- Carries a lapping machine's lower plate on its spindle at 50 rpm, and keeps slurry from the bearings below.
- Datum: the spindle's top face, 249 mm across, with a spigot 180 mm across and 6 mm high, and eight M12 threads, 27 mm deep, evenly spaced on a 220 mm circle. A 170 mm flange passes up through the part.
- Plate: 1112 mm across, 380 mm bore, about 300 kg, underside at +53 mm. It has three holes, 20.5 mm wide and 22 mm deep, on a 1020 mm circle, and must lift off.
- A drum's neck, 496 to 520 mm across, ends at the datum; the drum's floor is at -43 mm. Both turn separately and move 11 mm up and 21 mm down.
- The sun gear's seat hangs over the middle: skirt 288 mm inside, lower edge at +30 mm.
- Loads: 7 kN down, 1650 N m.
- Alumina slurry runs down the plate's bore.
- 40 a year.

The table needs a stiff ring under the plate and a labyrinth under that. Both are one casting of GJL-300. A foam pattern suits 40 a year and needs no draft in the deep channel.

The drum's neck runs in this channel with 7 mm on each side. The roof is 4 mm above the neck at its highest, and the outer skirt, down to -28 mm, still overlaps it by 7 mm at its lowest. The skirt clears the raised drum floor by 4 mm.

The channel leaves only 9 mm of hub disc above it. Twelve ribs, 16 mm thick, tie the disc to the 16 mm top ring, so the section there is 38 mm deep.

Slurry from the bore runs outward between the ribs. A lip round the spindle screws rises 6 mm inside the sun seat's skirt and keeps it off them.

A 6 mm spigot centres the plate. Three 20 mm pins drive it, each with 1650 / 0.51 / 3 = 1.1 kN, and let it lift off.

CAD program (build123d, mm):

```python
"""Plate table."""

from math import acos, sin, tan
from typing import NamedTuple
from build123d import *

CUT = Mode.SUBTRACT
LOW = (Align.CENTER, Align.CENTER, Align.MIN)


class Screws(NamedTuple):
    """A pattern of like screws; each seat lies under a head, with z pointing out of the work."""
    d: float
    length: float
    seats: list
    norm: str = "ISO4762"


class Ring(NamedTuple):
    """A bearing, seal, lock nut, spacer or washer."""
    bore: float
    d: float
    b: float


def level(z):
    return Pos(0, 0, z)


def turn(angle):
    return Rot(0, 0, angle)


def circle_of(pcd, count, start=0, at=Location()):
    return [at * turn(start + 360 * k / count) * Pos(pcd / 2, 0, 0) for k in range(count)]


CLEARANCE = {3: 3.2, 4: 4.5, 5: 5.5, 6: 6.6, 8: 9, 10: 11, 12: 13.5, 16: 17.5}
CAP_HEAD = {4: (7, 3), 5: (8.5, 4), 6: (10, 5), 8: (13, 6), 10: (16, 8), 12: (18, 10), 16: (24, 14)}  # across, key
PILOT = 0.12  # off a pilot over 300 across
TIGHT = 0.03  # interference of a pressed ring, pin or key
JACK_THREAD = 12
SPINDLE_SEAL = Ring(260, 290, 15)
SPINDLE_FACE = 1025
SPINDLE_PILOT = 180
PLATE_D = 1112
PLATE_BORE = 380
PLATE_T = 50
WORK_Z = 1128
TABLE_TOP, TABLE_T, TABLE_HUB_T, TABLE_RIBS = WORK_Z - PLATE_T, 16, 20, 12
TABLE_LIP, TABLE_SHED = Ring(250, 270, 16), 1049  # the lip rises round the screws, inside the sun seat's skirt; the slurry runs off outside it
TABLE_PCD, TABLE_HUB = 220, level(SPINDLE_FACE + TABLE_HUB_T)
TABLE_SCREWS, TABLE_JACKS = Screws(12, 40, circle_of(TABLE_PCD, 8, 22.5, TABLE_HUB)), circle_of(TABLE_PCD, 4, 0, TABLE_HUB)
DRIVE_PIN = 20
DRIVE_PINS = circle_of(1020, 3, 45, level(TABLE_TOP))
DRUM_NECK = 520
DRUM_WALL = 12
NECK_GAP = 7
NECK_ROOF = 1040
TABLE_SKIRT_Z = 997


def about(place):
    """Within this, sizes are given in the machine's frame while the piece is built about its own origin, which lies at place."""
    return Locations(place.inverse())


def outline(points):
    """A face from corners (x, y) or (x, y, radius)."""
    corners = []
    for before, here, after in zip([points[-1], *points[:-1]], points, [*points[1:], points[0]]):
        p = Vector(*here[:2])
        if len(here) < 3 or not here[2]:
            corners.append((p,))
            continue
        a, b = (Vector(*before[:2]) - p).normalized(), (Vector(*after[:2]) - p).normalized()
        half = acos(a.dot(b)) / 2
        corners.append((p + a * here[2] / tan(half), p + (a + b).normalized() * here[2] * (1 / sin(half) - 1), p + b * here[2] / tan(half)))
    edges = []
    for corner, after in zip(corners, [*corners[1:], corners[0]]):
        if len(corner) == 3:
            edges.append(Edge.make_three_point_arc(*corner))
        if (after[0] - corner[-1]).length > 1e-6:
            edges.append(Edge.make_line(corner[-1], after[0]))
    return Face(Wire(edges))


def pad(sketch, start, end, plane=Plane.XY, mode=Mode.ADD):
    """Extrudes a sketch between two offsets of its plane."""
    add(extrude(plane.offset(start) * sketch, end - start, dir=plane.z_dir, mode=Mode.PRIVATE), mode=mode)


def turned(profile, mode=Mode.ADD):
    """Revolves a profile of (diameter, z) or (diameter, z, fillet) about z."""
    add(revolve(Plane.XZ * outline([(p[0] / 2, *p[1:]) for p in profile]), Axis.Z, mode=Mode.PRIVATE), mode=mode)


def disc(d, z0, z1, mode=Mode.ADD):
    with Locations((0, 0, z0)):
        Cylinder(d / 2, z1 - z0, align=LOW, mode=mode)


def annulus(d, bore, z0, z1, mode=Mode.ADD):
    turned([(bore, z0), (d, z0), (d, z1), (bore, z1)], mode)


def drill(seats, d, depth, above=0):
    with Locations(*seats):
        disc(d, -depth, above, CUT)


def counterbore(screws):
    return CAP_HEAD[screws.d][0] + 2


def clear(screws, sunk=0):
    """Clearance holes, counterbored where the seats lie under the face."""
    drill(screws.seats, CLEARANCE[screws.d], screws.length)
    if sunk:
        drill(screws.seats, counterbore(screws), 0, sunk)


def table_casting():
    hub_top, under = SPINDLE_FACE + TABLE_HUB_T, TABLE_TOP - TABLE_T
    inner, outer = DRUM_NECK - 2 * (DRUM_WALL + NECK_GAP), DRUM_NECK + 2 * NECK_GAP
    skirt, rib, lip = outer + 24, outer / 2 + 6, hub_top + TABLE_LIP.b
    turned([(SPINDLE_PILOT, SPINDLE_FACE), (SPINDLE_SEAL.bore + 10, SPINDLE_FACE), (SPINDLE_SEAL.bore + 16, SPINDLE_FACE + 3), (inner, SPINDLE_FACE + 3, 3), (inner, NECK_ROOF, 3),
            (outer, NECK_ROOF, 3), (outer, TABLE_SKIRT_Z), (skirt, TABLE_SKIRT_Z), (skirt, TABLE_SHED, 10),
            (TABLE_LIP.d, TABLE_SHED, 4), (TABLE_LIP.d, lip), (TABLE_LIP.bore, lip), (TABLE_LIP.bore, hub_top), (SPINDLE_PILOT, hub_top)])
    with PolarLocations(0, TABLE_RIBS):
        pad(outline([(200, under + 1), (200, TABLE_SHED - 4), (rib, TABLE_SHED - 4), (rib, SPINDLE_FACE - 18), (330, SPINDLE_FACE - 18), (540, under - 14), (540, under + 1)]), -8, 8, Plane.XZ)
    annulus(PLATE_D - 12, PLATE_BORE - 16, under, TABLE_TOP)
    annulus(PLATE_BORE - PILOT, PLATE_BORE - 16, TABLE_TOP, TABLE_TOP + 6)  # pilot for the plate


with BuildPart() as table, about(level(SPINDLE_FACE)):
    table_casting()
    clear(TABLE_SCREWS)
    drill(TABLE_JACKS, JACK_THREAD, TABLE_HUB_T)
    drill(DRIVE_PINS, DRIVE_PIN - TIGHT, TABLE_T)

result = table.part
```
